Each shin of a 6.3 kg walking robot has two side plates; this one, on the outer side, is driven by the knee servo. With the knee axis as origin, x forward and y up, the servo horn has eight M2.5 threads on a 22 mm circle and a 10 mm pilot. The ankle turns at x 31.3, y −177.3 mm, on a flanged ball bearing of 10 mm outside diameter pressed in from the inner face. A panel and brace tie the two plates together with M2.5 screws at x 18, y −33, −59 and −85. The knee gives 8 N m at stall. The same piece should fit either leg; 12 are needed a year.

The plate works mainly in its own plane, so flat sheet is stiff where it matters. I laser-cut it from 2 mm 6061-T6 and ream the bearing seat to 9.99 mm for a light press.

The band is 31 mm wide, from x −4 to 27, with rounded lobes at knee and ankle. Through a panel screw hole its section modulus is about 292 mm³, so the full 8 N m gives 27 MPa. The panel screws keep 9 mm from the front edge.

At the knee there are eight 2.7 mm holes and a 10.2 mm centre hole. Each horn screw bears 8,000 / (8 × 11) = 91 N at stall.

Turned over, the plate serves the other leg. Its bearing then enters from the opposite face, so the seat has a 0.3 mm lead-in on both.

The part in CadQuery (millimetres):

```python
"""Outer shin plate."""

import math
import cadquery as cq

SHIN = 180
SHEET = 2
CLEAR = {2: 2.2, 2.5: 2.7, 3: 3.2, 4: 4.3, 5: 5.3}
SEAT_LEAD_IN = 0.3

HORN_CIRCLE, HORN_PILOT, HORN_THREAD = 22, 10, 2.5
IDLER_SEAT = 9.99
SHIN_SKEW, SHIN_BAND, SHIN_PANEL_AT = 10, (-4, 27), -59
PANEL_SCREW_IN = 9
PANEL_SCREWS = (-26, 0, 26)


def polar(radius, angle):
    return radius * math.cos(math.radians(angle)), radius * math.sin(math.radians(angle))


ANKLE_AT = polar(SHIN, SHIN_SKEW - 90)


def contour(*circles):
    """The outline of a taut band round circles (x, y, r), taken anticlockwise; a negative r is a hollow."""
    runs = []
    for (x0, y0, r0), (x1, y1, r1) in zip(circles, circles[1:] + circles[:1]):
        way = math.atan2(y1 - y0, x1 - x0) + math.asin((r0 - r1) / math.hypot(x1 - x0, y1 - y0))
        out_x, out_y = math.sin(way), -math.cos(way)
        runs.append(((x0 + out_x * r0, y0 + out_y * r0), (x1 + out_x * r1, y1 + out_y * r1)))
    outline = cq.Workplane("XY").moveTo(*runs[0][0])
    for (_, b), (c, _) in zip(runs, runs[1:] + runs[:1]):
        outline = outline.lineTo(*b).tangentArcPoint(c, relative=False)
    return outline.close()


def idler_seat(at, gauge):
    """To cut from sheet: a bearing's seat with a lead-in on both sides of a plate that serves left and right."""
    r, c = IDLER_SEAT / 2, SEAT_LEAD_IN
    return (
        cq.Workplane("XZ", origin=(*at, 0))
        .polyline([(0, 0), (r + c, 0), (r, c), (r, gauge - c), (r + c, gauge), (0, gauge)])
        .close()
        .revolve(360, (0, 0), (0, 1))
    )


idler_at = ANKLE_AT

rear, front = SHIN_BAND
plate = (
    contour((0, 0, 15), (rear - 8, -24, -8), (rear + 20, -152, 20), (*ANKLE_AT, 15), (front + 25, -135, -25), (front - 24, -14, 24))
    .extrude(SHEET)
    .faces(">Z")
    .workplane(origin=(0, 0, SHEET))
    .tag("top")
    .hole(HORN_PILOT + 0.2)
    .workplaneFromTagged("top")
    .polarArray(HORN_CIRCLE / 2, 0, 360, 8)
    .hole(CLEAR[HORN_THREAD])
    .workplaneFromTagged("top")
    .pushPoints([(front - PANEL_SCREW_IN, SHIN_PANEL_AT + v) for v in PANEL_SCREWS])
    .hole(CLEAR[2.5])
    .cut(idler_seat(idler_at, SHEET))
)

result = plate
```
